- Carries the upper end of a lift link on the lifting frame of a warehouse robot.
- Datum: the lug face that the link runs against.
- Lug: cast aluminium, 26 thick, reamed 20 H7 right through. Its far face is free.
- Link: 15 thick, in a bush of 20 bore with a 1.5 flange against the lug. It needs 0.3 play on each side and must not slide off.
- The link swings a few degrees at every lift.
- Worst load: 5.2 kN across the pin in the link's middle, 9.3 from the lug face, when braking with an off-centre load; 2.5 kN the other way.
- The bush is dry and lined with PTFE.
- Four per robot, 4,000 a year.

The pin stands out of its lug on one side only. Bending at the lug face is 5.2 kN x 9.3 mm = 48 N m, or 62 MPa in 20 mm, which C45 bears easily. A dry bush wants a hard, smooth journal, so the pin is turned, hardened and ground.

It has two diameters. The seat is 20 s6 (20.035 to 20.048, drawn as 20.03), a press fit through 25 of the lug's 26 mm, which spreads the tilting load in the aluminium. The journal is 19.98 and runs free in the bush.

A square step between the two, 0.025 high, would shave the aluminium as the pin is pressed in. So the last 1 mm before the lug face is a taper, ground down to the journal's size.

The load reverses and could walk a pressed pin out. A head of 26 x 3 on the lug's far face stops it one way. A circlip outside the link stops it the other way, in a groove that starts 17.1 from the lug: flange, link and two plays of 0.3. The bar has the head's size, so only the shank is turned down.

CAD program (CadQuery, mm):

```python
"""Lug pin."""

import cadquery as cq

LINK_T = 15
FRAME_LUG_T = 26
PIN_D, PIN_HEAD_D, PIN_HEAD_T, END_PLAY, PRESS, RUN = 20, 26, 3, 0.3, 0.03, 0.02  # the mean interference of H7/s6 and the mean play of H7/g6, rounded
CLIP_GROOVE, CLIP_T = 19, 1.2  # DIN 471
FLANGE_T = 1.5
LEAD_IN = 0.5
SEAT_TAPER = 1  # from the seat down to the journal, so that the pin doesn't shave the lug's bore
ROD_GAP = FLANGE_T + END_PLAY  # between the lug and the link


def clip_end(groove_z):
    """A pin's end with its DIN 471 groove, as a half section."""
    r, top = (PIN_D - RUN) / 2, groove_z + CLIP_T + 0.1
    return [(r, groove_z), (CLIP_GROOVE / 2, groove_z), (CLIP_GROOVE / 2, top), (r, top), (r, top + 1.4), (r - LEAD_IN, top + 1.9), (0, top + 1.9)]


def pin_outline(seat):
    """A pin that is pressed into a lug of that thickness: its head and its circlip keep it from walking out."""
    head, r, top = PIN_HEAD_D / 2, (PIN_D + PRESS) / 2, -seat - PIN_HEAD_T
    return [(0, top), (head - LEAD_IN, top), (head, top + LEAD_IN), (head, -seat), (r, -seat), (r, -SEAT_TAPER), ((PIN_D - RUN) / 2, 0), *clip_end(LINK_PIN_GROOVE)]


LINK_PIN_GROOVE = ROD_GAP + LINK_T + END_PLAY
outline = pin_outline(FRAME_LUG_T)

result = cq.Workplane("XZ").polyline(outline).close().revolve(360, (0, 0, 0), (0, 1, 0))
```
